This is the barrel and mounting block of a compact air cylinder, 6,000 a year, working at 1.0 MPa and proved at 1.5 MPa. Measured along the bore from mid-length, a 50 mm piston seal stays within ±19 mm; an end collar at each side has its outer face at ±32.25, an O-ring between ±26.25 and ±28.65, a 51.7 mm flange 1.7 mm thick, and a hub reaching out to ±37.25 that must stay below the end face. A 52 x 2 snap ring (groove 55 x 2.2) holds each collar against 2,474 N, and air must enter between ±22.25 and ±24.25. The body also takes four M6 socket screws on a 50 mm square from either end, two R 1/4 fittings on one side (6.7 mm of full thread, 11 mm of room, parallel taps only), and switches on all four sides: 4 mm round, or for a T-slot 6.2 mm wide with a 4.3 mm mouth.

Slots, grooves and port boss all run the full length, so one extruded section in 6063-T6 gives them. It is sawn and faced to 75.5 mm, which leaves each hub 0.5 mm below the end face and 3.3 mm of metal outside each ring groove: 2,474 / (π x 55 x 3.3) = 4.3 MPa in shear.

The bore is honed to 50.05 mm and closes to 50 H9 when hard anodised. Its ends open to 52 mm, so the seals clear the ring groove, and a 30° cone leads them in.

A 64 mm square leaves 7 mm beside the bore, too little for the fittings, so the boss adds 7 mm. Each port has 8 mm of parallel thread, then an undercut to 12 mm for the tap's lead. A 3 mm hole, 14.5 mm from the end, feeds the bore. The least wall that holds air, from undercut to collar seat, is about 1.0 mm.

Counterbores 8 mm deep at both ends sink the screw heads.

The part in FreeCAD (millimetres):

```python
"""Body. The bore's axis is z, and z = 0 is one end face, so mid-length is at z = 37.75."""

import math
import FreeCAD as App
import Part
from FreeCAD import Vector

BORE = 50
STROKE = 25
SQUARE = 64
OVER_CORNERS = 86
BODY_L = 50.5 + STROKE
SECTION_R = 0.4  # all corners of the section
RECESS_DEPTH = 3
RECESS_FLOOR = 34
RECESS_MOUTH = 40.5
RAIL_W = 8  # T-slot for rail-mounted switches, on three sides
RAIL_LIP = 1
SLOT_W = 6.2
SLOT_MOUTH = 4.3
SLOT_DEPTH = 2.6
BOSS_H = 7
BOSS_ROOT = 20.5
BOSS_TOP = 19
SWITCH_D = 4.2  # round grooves for 4 mm switches
SWITCH_MOUTH = 3.1
SWITCH_DEPTH = 3
SWITCH_PITCH = 26
BOLT_PITCH = 50  # four M6 socket screws, ISO 4762
BOLT_HOLE = 6.6
COUNTERBORE_D = 11
COUNTERBORE_DEPTH = 8
COUNTERBORE_EDGE = 0.2
BORE_CUT = BORE + 0.05  # honed to Ra 0.2; 50 H9 and Ra 0.4 once it is hard anodised
MOUTH_D = 53.6  # over its lead-in
SEAT_D = 52  # takes the snap ring and the collar's flange
RING_GROOVE_D = 55  # groove for a 52 x 2 snap ring, JIS B 2804
RING_GROOVE_W = 2.2  # under pressure each ring moves out to the far wall, and the stroke is 25.4
RING_DEPTH = 5.5  # the groove's inner wall, level with the collar's outer face
STEP_DEPTH = 7.2  # here a cone begins, which eases the seals into the bore and stops the collar
LEAD_IN = 30  # degrees, wherever a seal is pushed in or on
LEAD_IN_SLOPE = 2 * math.tan(math.radians(LEAD_IN))  # on the diameter
MOUTH_L = (MOUTH_D - SEAT_D) / LEAD_IN_SLOPE
CONE_END = STEP_DEPTH + (SEAT_D - BORE_CUT) / LEAD_IN_SLOPE
PORT_FROM_END = 14
PORT_D = 13.157  # Rc 1/4, tapped parallel as Rp 1/4 into an undercut
PORT_THREAD_L = 8  # full thread, right through to the undercut
PORT_UNDERCUT_D = 13.5  # takes the tap's lead and the fitting's nose
PORT_ROOM = 12  # a fitting screws in freely so far, to the undercut's floor
PORT_DRILL = 11.5
PORT_DEPTH = 12.5  # leaves a floor of 1.5 over the bore
PORT_CSK = 14
FEED_D = 3
COLLAR_L = 9
EDGE = 0.3  # broken edges
COLLAR_DEPTH = RING_DEPTH + COLLAR_L
FEED_FROM_END = COLLAR_DEPTH  # each feed hole opens between collar and piston
HALF = SQUARE / 2
BOSS_FACE = HALF + BOSS_H
PORTS = (PORT_FROM_END, BODY_L - PORT_FROM_END)
FEEDS = (FEED_FROM_END, BODY_L - FEED_FROM_END)


def half_section(*corners):
    """A face to revolve about z, from (diameter, z) corners."""
    points = [Vector(d / 2, 0, z) for d, z in corners]
    return Part.Face(Part.makePolygon(points + points[:1]))


def body_section():
    """The outside of the extrusion; the port boss points to -x."""
    floor = HALF - RECESS_DEPTH
    corner = math.sqrt((OVER_CORNERS / 2) ** 2 - HALF ** 2)
    diagonal = OVER_CORNERS / 2 * math.sqrt(0.5)
    origin, z_axis = Vector(0, 0, 0), Vector(0, 0, 1)

    half_side = [
        (HALF, corner), (HALF, RECESS_MOUTH / 2), (floor, RECESS_FLOOR / 2), (floor, RAIL_W / 2),
        (HALF, RAIL_W / 2), (HALF, SLOT_MOUTH / 2), (HALF - RAIL_LIP, SLOT_MOUTH / 2),
        (HALF - RAIL_LIP, SLOT_W / 2), (HALF - SLOT_DEPTH, SLOT_W / 2)]
    side = Part.makePolygon(
        [Vector(x, -y, 0) for x, y in half_side] + [Vector(x, y, 0) for x, y in reversed(half_side)])
    corner_arc = Part.Arc(Vector(HALF, corner, 0), Vector(diagonal, diagonal, 0), Vector(corner, HALF, 0)).toShape()
    edges = []
    for angle in (-90, 0, 90):
        edges += side.rotated(origin, z_axis, angle).Edges
        edges.append(corner_arc.rotated(origin, z_axis, angle))

    # the side with the boss and the round grooves
    groove_x = SWITCH_DEPTH - HALF
    neck_x = groove_x - math.sqrt((SWITCH_D / 2) ** 2 - (SWITCH_MOUTH / 2) ** 2)
    groove_y = SWITCH_PITCH / 2
    outer_y = groove_y + SWITCH_MOUTH / 2
    inner_y = groove_y - SWITCH_MOUTH / 2
    halves = []
    for s in (1, -1):
        outer = Part.makePolygon([
            Vector(-HALF, s * corner, 0), Vector(-HALF, s * outer_y, 0), Vector(neck_x, s * outer_y, 0)])
        switch_groove = Part.Arc(
            Vector(neck_x, s * outer_y, 0), Vector(groove_x + SWITCH_D / 2, s * groove_y, 0),
            Vector(neck_x, s * inner_y, 0)).toShape()
        inner = Part.makePolygon([
            Vector(neck_x, s * inner_y, 0), Vector(-HALF, s * inner_y, 0),
            Vector(-HALF, s * BOSS_ROOT / 2, 0), Vector(-BOSS_FACE, s * BOSS_TOP / 2, 0)])
        halves.append(outer.Edges + [switch_groove] + inner.Edges)
    boss_top = Part.LineSegment(
        Vector(-BOSS_FACE, BOSS_TOP / 2, 0), Vector(-BOSS_FACE, -BOSS_TOP / 2, 0)).toShape()
    edges += halves[0] + [boss_top] + halves[1][::-1]
    edges.append(corner_arc.rotated(origin, z_axis, 180))
    return Part.Face(Part.Wire(edges))


def revolve(face):
    return face.revolve(Vector(0, 0, 0), Vector(0, 0, 1), 360)


ends = (App.Placement(), App.Placement(Vector(0, 0, BODY_L), App.Rotation(Vector(1, 0, 0), 180)))
groove = RING_DEPTH - RING_GROOVE_W
mouth = half_section(
    (0, 0), (MOUTH_D, 0), (SEAT_D, MOUTH_L), (SEAT_D, groove), (RING_GROOVE_D, groove),
    (RING_GROOVE_D, RING_DEPTH), (SEAT_D, RING_DEPTH), (SEAT_D, STEP_DEPTH), (BORE_CUT, CONE_END), (0, CONE_END))
collar_seat = revolve(mouth)
port = revolve(half_section(
    (0, 0), (PORT_CSK, 0), (PORT_D, (PORT_CSK - PORT_D) / 2), (PORT_D, PORT_THREAD_L), (PORT_UNDERCUT_D, PORT_THREAD_L),
    (PORT_UNDERCUT_D, PORT_ROOM), (PORT_DRILL, PORT_ROOM), (PORT_DRILL, PORT_DEPTH), (0, PORT_DEPTH)))
counterbore = revolve(half_section(
    (0, 0), (COUNTERBORE_D + 2 * COUNTERBORE_EDGE, 0), (COUNTERBORE_D, COUNTERBORE_EDGE), (COUNTERBORE_D, COUNTERBORE_DEPTH),
    (BOLT_HOLE + 2 * EDGE, COUNTERBORE_DEPTH), (BOLT_HOLE, COUNTERBORE_DEPTH + EDGE), (0, COUNTERBORE_DEPTH + EDGE)))
bolts = [Vector(x, y, 0) for x in (-BOLT_PITCH / 2, BOLT_PITCH / 2) for y in (-BOLT_PITCH / 2, BOLT_PITCH / 2)]

body = body_section().extrude(Vector(0, 0, BODY_L))
body = body.makeFillet(SECTION_R, [e for e in body.Edges if e.BoundBox.ZLength > BODY_L / 2])

body = body.cut(Part.makeCylinder(BORE_CUT / 2, BODY_L))
body = body.cut([Part.makeCylinder(BOLT_HOLE / 2, BODY_L, p) for p in bolts])
for end in ends:
    body = body.cut(collar_seat.transformed(end.toMatrix()))
    body = body.cut([
        counterbore.transformed((end * App.Placement(p, App.Rotation())).toMatrix()) for p in bolts])
for z in PORTS:
    place = App.Placement(Vector(-BOSS_FACE, 0, z), App.Rotation(Vector(0, 1, 0), 90))
    body = body.cut(port.transformed(place.toMatrix()))
for z in FEEDS:
    body = body.cut(Part.makeCylinder(FEED_D / 2, BOSS_FACE, Vector(-BOSS_FACE, 0, z), Vector(1, 0, 0)))

result = body.removeSplitter()
Part.show(result)
```
